- Front sheet of the control head above an oven's door; the head is 460 mm wide.
- Datum: y forward from the cabinet's front plane, z up from the head's bottom edge.
- Below, it meets a sill at y 25, z 26. At the top it meets the cabinet's cover at y 0, z 182.
- At both ends it meets cheeks with outside corners of 20 mm radius; the joints must be smooth and tight.
- One flat face carries everything, with a stuck-on label band 103 mm high. Touch screen in the middle: glass 121 × 76 mm, flush, fixed by four M3 studs on 137 × 86 mm. Push button for a 22 mm hole, 187 mm to the right.
- Standing staff read it: tilt back 25 to 35°.
- May stand out 75 mm at most.
- Spray, grease and daily wiping; 1,500 a year.

Staff look down at the screen, so the main face leans back 29° from vertical. It is 119 mm long from nose to top, which takes the 103 mm label band with at least 6 mm to spare at each edge.

To gain that slope, the sheet first comes forward. From the sill it rises 30 mm over 38 mm, stands upright for 22 mm as a nose at y 63, then leans back to the top edge, where a short return meets the cover. That is three bends in one piece of 1 mm 304, laser-cut and folded. No joint crosses the face, where water runs.

The ends are not straight. They follow the line where the cheeks meet the front. At the nose and the top return, that is where the cheeks' round corners begin, so that the weld can be dressed into a smooth surface. Along the two sloping faces the sheets meet at an edge instead, of up to 90°, and touch only at their inner corners: there the weld must fill the edge and be dressed to a 1 mm radius.

The window is 122 × 77 mm, 0.5 mm larger than the glass all round, and the label band covers that gap. Four 3 mm holes take pressed-in studs, and the button's hole is 22.3 mm.

CAD program (FreeCAD, mm):

```python
"""Head front.

The profile is drawn in the oven's axes: y to the rear from the cabinet's front plane,
z up from the counter, with the head's bottom edge at 488.
The result is moved to the main face's own axes: origin on its outside at the screen's
centre, x to the right, y up the slope, z outward.
"""

from math import radians, tan
import FreeCAD as App
import Part
from FreeCAD import Vector

THIN = 1
SIDE = 230
TOP = 670
CORNER = 20
DOOR_FACE = -25
HEAD_Z, CHIN_Z, NOSE_Z, NOSE_Y, SLOPE = 488, 514, (544, 566), -63, 29
BROW_Y = NOSE_Y + (TOP - NOSE_Z[1]) * tan(radians(SLOPE))
HEAD = [(0, HEAD_Z), (DOOR_FACE, HEAD_Z), (DOOR_FACE, CHIN_Z), (NOSE_Y, NOSE_Z[0]), (NOSE_Y, NOSE_Z[1]), (BROW_Y, TOP), (0, TOP)]
FACE = App.Placement(
    Vector(0, NOSE_Y, NOSE_Z[1]), App.Rotation(Vector(1, 0, 0), 90 - SLOPE)
) * App.Placement(Vector(0, 58, 0), App.Rotation())
BUTTON_X = 187
GLASS = 121, 76  # a 5 inch screen's outside
PANEL_HOLE = 22.3  # for 22 mm panel fittings


def head_room():
    half, radius = SIDE - THIN, CORNER - THIN
    front, top = NOSE_Y + THIN, TOP - THIN
    block = Part.makeBox(2 * half, -NOSE_Y, top - HEAD_Z, Vector(-half, front, HEAD_Z))
    upright = [
        e for e in block.Edges
        if all(abs(v.Y - front) < 1e-6 for v in e.Vertexes) and abs(e.CenterOfMass.x) > 1
    ]
    upper = [
        e for e in block.Edges
        if all(abs(v.Z - top) < 1e-6 for v in e.Vertexes) and abs(e.CenterOfMass.x) > 1
    ]

    # the back is drawn THIN further out, so that the room ends at y = 0
    points = [Vector(-SIDE, y, z) for y, z in [(THIN, HEAD_Z), *HEAD[1:-1], (THIN, TOP)]]
    profile = Part.Face(Part.makePolygon(points + points[:1]))
    room = profile.makeOffset2D(-THIN, join=2).extrude(Vector(2 * SIDE, 0, 0))

    corner = Vector(0, DOOR_FACE, CHIN_Z)
    chin = min(room.Edges, key=lambda e: e.CenterOfMass.distanceToPoint(corner))
    room = room.makeFillet(2 * THIN, [chin])
    bends = [
        e for e in room.Edges
        if abs(e.CenterOfMass.x) < 1
        and NOSE_Y < e.CenterOfMass.y < -THIN
        and NOSE_Z[0] - 5 < e.CenterOfMass.z < TOP
    ]
    room = room.makeFillet(THIN, bends)
    return room.common(block.makeFillet(radius, upright)).common(block.makeFillet(radius, upper))


def thicken(wall):
    if isinstance(wall.Surface, Part.Plane):
        return wall.extrude(wall.normalAt(0, 0) * THIN)
    return wall.makeOffsetShape(THIN, 1e-5, fill=True)


# chin, nose, brow and top, with the bends between them
walls = [
    f
    for f in head_room().Faces
    if abs(f.CenterOfMass.x) < 1 and f.CenterOfMass.y < -THIN and f.CenterOfMass.z > CHIN_Z + 5
]
first, *others = [thicken(wall) for wall in walls]
sheet = first.multiFuse(others)
sheet.Placement = FACE.inverse()

width, height = GLASS[0] + 1, GLASS[1] + 1
screen = Part.makeBox(width, height, 6, Vector(-width / 2, -height / 2, -3))
button_hole = Part.makeCylinder(PANEL_HOLE / 2, 16, Vector(BUTTON_X, 0, -8))
screen_holes = [
    Part.makeCylinder(3 / 2, 16, Vector(x * (GLASS[0] + 16) / 2, y * (GLASS[1] + 10) / 2, -8))
    for x in (-1, 1)
    for y in (-1, 1)
]

result = sheet.cut([screen, button_hole, *screen_holes])
Part.show(result)
```
